I need the rail that two suction-cup carriers slide along on a carton gripper. Measure everything from the rail's middle. It is held there by a welded joint reaching 17.5 mm to each side. The carriers are sleeves 85 mm long with a 31 mm square bore; they must slide by hand and not turn. Their centres travel from 60 to 259 mm out on each side, where the head of an M4 screw, 7 mm across, stops them. The sleeves go on from the ends before the stops are fitted. Each end gets a 2 mm welded cap. Worst load is 140 N down at each carrier, acting 38 mm beside the rail. Indoor use, dusty. We need 180 a year.

The 31 mm sleeve bore points to a standard 30 mm square tube: 0.5 mm of play a side, and the flats stop the sleeve turning. I take S235 with a 2 mm wall, sawn to length, since it welds well and needs no other shaping. With the sleeve fully out, bending at the joint's edge is 140 N x 241.5 mm = 34 N m; over 1,865 mm³ that is 18 MPa.

A sleeve stopped at 259 mm ends at 301.5 mm, and half a screw head adds 3.5 mm, so the stop holes sit 305 mm from the middle. The tube is 626 mm long, which leaves 8 mm beyond each hole's centre. A 2 mm wall is too thin for a good M4 thread, so each hole is 6 mm with a 7 mm countersink for a flush rivet nut. The sleeves can pass over that before the screws go in. The tube is powder coated after welding.

The model, in CadQuery:

```python
"""Cross tube, drawn on end: z runs along the rail from its middle, and x points down in use, so the stop holes are in the underside."""

import cadquery as cq

tube, wall, tube_r = 30, 2, 3
cross_l = 626
rivet_nut_d = 6
rivet_nut_head = 7
cross_stops = (-305, 305)

bore = (
    cq.Workplane("XY")
    .box(tube - 2 * wall, tube - 2 * wall, cross_l)
    .edges("|Z")
    .fillet(tube_r - wall)
)

result = (
    cq.Workplane("XY")
    .box(tube, tube, cross_l)
    .edges("|Z")
    .fillet(tube_r)
    .cut(bore)
    .copyWorkplane(cq.Workplane("YZ", origin=(tube / 2, 0, 0)))
    .pushPoints([(0, z) for z in cross_stops])
    .cskHole(rivet_nut_d, rivet_nut_head, 90, depth=tube / 2)
)
```
